One end of a stamp's drive link is tied to the frame by this part, and the link rocks on it at every print. The frame offers two walls with 2.0 mm holes in line; from the middle plane, each wall reaches from 20.7 to 22.7 mm. The link's eye is also 2.0 mm, and lies just inside the right wall, from 19.3 to 20.5 mm. It pushes with up to 50 N. For service the part has to come out sideways without harm to the frame, and go back through all three holes. Some oil reaches it. One is needed in each of 30,000 machines a year.

A short pin in one 2 mm wall would tilt under the link, so the rod goes through both walls. It is 1.95 mm in diameter, to turn freely in the 2.0 mm holes. The link pushes 1.84 mm from the middle of the right wall: 50 × 1.84 = 92 N mm, or about 126 MPa.

I head it from 23MnB4 wire, which can be hardened for the rubbing link, and blacken it. A head of 3.5 mm, 0.8 mm thick, stops it at one wall. At the other a standard E-ring sits in a groove of 1.5 mm diameter, so one ring frees the whole rod.

The length of a headed part scatters. Head and ring therefore stand about 0.3 mm off the walls, and the ring always finds its groove. The far end tapers over 1.6 mm to lead it through the holes.

The model, in FreeCAD:

```python
"""Anchor rod. Lies in both walls of the frame's hood, and is drawn out for service.

z = 0 is the outer face of its head, and z runs from the right wall to the left.
The frame's middle plane is at z = ANCHOR_HEAD_H + ANCHOR_X, or 23.84.
"""

import FreeCAD as App
import Part
from FreeCAD import Vector
from math import cos, radians, sin, tan


def polar(r, angle, about=(0, 0)):
    return about[0] + r * cos(radians(angle)), about[1] + r * sin(radians(angle))


SHAFT_Z = 35
PLAY = 0.05  # comes off each shaft that runs in a reamed hole
LOOSE = 0.1  # goes on the ring's thickness, for the width of its groove
ANCHOR_END_PLAY = 0.3
DRAFT = 0.8
HOOD_W = 42.6
HOOD_SIDE = 2
BASE_T = 1
CRANK_R = 12.3
CRANK_ANGLE = 149
ROD_D = 2
CLIP_GROOVE = 1.5
CLIP_T = 0.4
CRANK = polar(CRANK_R, CRANK_ANGLE)
CRANK_PIN = (CRANK[0], CRANK[1] + SHAFT_Z)
LINK_ANCHOR = (14, CRANK_PIN[1])
ANCHOR_HEAD_D = 3.5
ANCHOR_HEAD_H = 0.8


def hood_x(z):
    """Half the room inside the hood at height z."""
    return HOOD_W / 2 - (z - BASE_T) * tan(radians(DRAFT))


ANCHOR_X = hood_x(LINK_ANCHOR[1]) + HOOD_SIDE + ANCHOR_END_PLAY


def tube(outer, inner, length):
    return Part.makeCylinder(outer / 2, length).cut(Part.makeCylinder(inner / 2, length))


def rod(rounds, point, groove=None):
    """Along z: rounds of (diameter, z of their end) from 0; the last is pointed. A groove for an E-ring begins at this z."""
    d, length = rounds[-1]
    part = Part.makeCone(d / 2, d / 2 - point / 4, point, Vector(0, 0, length - point))
    for size, end in rounds:
        part = part.fuse(Part.makeCylinder(size / 2, min(end, length - point)))
    if groove:
        part = part.cut(tube(d + 1, CLIP_GROOVE, CLIP_T + LOOSE).translated(Vector(0, 0, groove)))
    return part.removeSplitter()


ANCHOR_ROD = ([(ANCHOR_HEAD_D, ANCHOR_HEAD_H), (ROD_D - PLAY, ANCHOR_HEAD_H + 2 * ANCHOR_X + 3)], 1.6, ANCHOR_HEAD_H + 2 * ANCHOR_X - LOOSE / 2)

result = rod(*ANCHOR_ROD)
Part.show(result)
```
